In a small air clamp, a pair of flat links joins the driven crosshead to each jaw's tail. This is the link of the pair that is put on last.

- It goes over two parallel hardened pins, 3.96 mm in diameter and 12.7 mm apart. They are already fixed in the opposite link.
- Between the eyes it runs beside and the clips that retain it there is 1.4 mm along the pins. The clips are 7 mm across and need a face to bear on.
- The pair carries up to 245 N pushing and 206 N pulling, and this link must take its half.
- It swings about 42° at every stroke, for 4 million strokes, greased, among plastic dust.
- We need 80,000 a year.

A flat plate with two holes, at 80,000 a year, is a stamping. C45 can be hardened after punching, against wear where the link rubs on the eyes' faces.

The plate is 1.2 mm thick, so 0.2 mm of play is left under the clips. The holes are 4.0 mm, only 0.04 mm over the pins. If they were looser, the opposite link, which is fixed to the pins, would take most of the load.

With an even share, each hole sees 123 N / (4 x 1.2 mm²) = 26 MPa of bearing pressure. The ends are 9.4 mm round, which supports the whole 7 mm clip and leaves 2.7 mm of steel beside each hole. In tension that section carries 103 / (5.4 x 1.2) = 16 MPa. The middle is slightly waisted, to 8.7 mm.

The part in build123d (millimetres):

```python
"""Clipped link."""

from build123d import *

LINK_L = 12.7
LINK_D = 9.4
LINK_WAIST = 8.7
LINK_T = 1.2
PIN_D = 4


def link_outline():
    """The waisted outline of a roller-chain plate, from the origin along +x."""
    eye, waist, half = LINK_D / 2, LINK_WAIST / 2, LINK_L / 2
    hollow = (half**2 + waist**2 - eye**2) / (2 * (eye - waist))
    x, y = half * eye / (eye + hollow), (waist + hollow) * eye / (eye + hollow)
    with BuildSketch() as outline:
        with BuildLine():
            ThreePointArc((x, y), (-eye, 0), (x, -y))
            ThreePointArc((x, -y), (half, -waist), (LINK_L - x, -y))
            ThreePointArc((LINK_L - x, -y), (LINK_L + eye, 0), (LINK_L - x, y))
            ThreePointArc((LINK_L - x, y), (half, waist), (x, y))
        make_face()
    return outline.sketch


hole = PIN_D

with BuildPart() as piece:
    extrude(link_outline(), LINK_T)
    with Locations((0, 0), (LINK_L, 0)):
        Hole(hole / 2)

result = piece.part
```
